- Upright wall that ties the two horizontal plates of a drone's centre body together, so that they cannot shift against each other. Datum: the middle of the wall.
- Plates: 2 mm thick, inner faces 20 mm above and below the datum. Each has two slots for this wall, 17.4 × 2.2 mm with round ends, centred 33 mm to either side.
- A bought oval grommet sits at the datum and carries leads through. It needs a 52 × 18 mm slot in a 2 mm panel.
- Arm castings at both ends leave 99 mm of length.
- Load: one arm at full thrust pushes the plates apart sideways with 1.6 kN, of which up to 0.6 kN runs along each wall.
- Outdoors, wet.
- 1,600 a year.

The grommet fixes the thickness at 2 mm, so this is a flat part, and I rout it from 7075 sheet and anodise it. No tool is needed beyond the cutter.

The body is 96 mm long, which leaves more than a millimetre to the casting at each end, and 40 mm high to fill the gap between the plates. Two tenons, 16 mm wide, enter each plate. They stand out 1.8 mm, so they stay just below the outer faces. The lower two are bonded in. The upper two are only plugged in, and carry the load alone: 0.6 kN on two tenon ends of 2 × 1.8 mm is about 83 MPa on average, although the slots' round ends touch the corners first.

A round cutter cannot leave a sharp inside corner, and a rounded one would hold the wall off the plate. So the cutter runs out in a 3.4 mm relief beside every tenon.

The grommet's slot leaves 11 mm above and below it. Beside it, 44 × 2 mm of metal takes the shear at 7 MPa.

CAD program (CadQuery, mm):

```python
"""Side wall, drawn flat: y points up in the drone, and z = 0 is one face, 1 mm from the wall's middle."""

import cadquery as cq

PLATE_T = 2
ROOT_H = 40
OVAL_WAY = (52, 18)
WALL_L = 96
TENON_X = 33
TENON_W = 16
TENON_RELIEF = 3.4

tenon_h = PLATE_T - 0.2
relief_dx = (TENON_W + TENON_RELIEF) / 2
relief_points = [
    (x + dx, y)
    for x in (-TENON_X, TENON_X)
    for dx in (-relief_dx, relief_dx)
    for y in (-ROOT_H / 2, ROOT_H / 2)
]

wall = (
    cq.Workplane("XY")
    .rect(WALL_L, ROOT_H)
    .slot2D(*OVAL_WAY)
    .extrude(PLATE_T)
    # the cutter runs out beside each tenon
    .pushPoints(relief_points)
    .circle(TENON_RELIEF / 2)
    .cutThruAll()
)

tenons = (
    cq.Workplane("XY")
    .rarray(2 * TENON_X, ROOT_H + tenon_h, 2, 2)
    .rect(TENON_W, tenon_h)
    .extrude(PLATE_T)
)

result = wall.union(tenons)
```
